The white floor inside a prize machine's showcase is a thin ABS forming, and it needs support from below. Please design the straight support for its middle part; five stand side by side, 88 mm apart, so 2,500 a year.

Heights are from the steel plate underneath. The forming's skin is 2.5 mm thick, with its flat underside at 38.5 mm. Measured front to rear, that flat underside is about 418 mm long, between rounded inner corners of 7.5 mm radius.

The steel plate isn't continuous. Starting from the front end of the flat, it supports the first 68 mm, then has an opening of 320 mm, and supports the rest.

An attendant reloading toys leans a hand on the floor: 200 N anywhere. Nothing of the support should show from above, and it mustn't rattle.

Each support is really a beam across the 320 mm opening. A plain upright strip does that: 5 mm thick and 38.5 mm high, so it stands on the plate and meets the skin.

With the whole hand on one rib at mid-span, the moment is 200 x 320 / 4 = 16,000 N mm. The section modulus is 5 x 38.5² / 6 = 1,235 mm³, which gives 13 MPa, about a third of what ABS bears. It sags about 2.6 mm, without counting the skin's help.

The length is 414 mm. That uses the flat underside and stops just short of the rounded corners, so square ends will do. It rests on about 66 mm of plate in front and 28 mm behind.

I choose ABS because it cements to the forming, leaving no screws to show and no loose joint to rattle. The strip is sawn from 5 mm sheet and needs no tool. It shouldn't be laser cut: ABS melts and chars at the edge that has to be cemented, and its fumes contain hydrogen cyanide.

The model, in OpenSCAD:

```openscad
// Deck rib. The origin lies at its rear end, on the steel plate; the rib runs forward along -y.

$fn = 96;

DECK_H = 40;
DECK_WALL = 2.5;
DECK_BED = 1;
RIB_T = 5;
RIB_L = 414;

translate([-RIB_T / 2, -RIB_L, 0])
    cube([RIB_T, RIB_L, DECK_BED + DECK_H - DECK_WALL]);
```
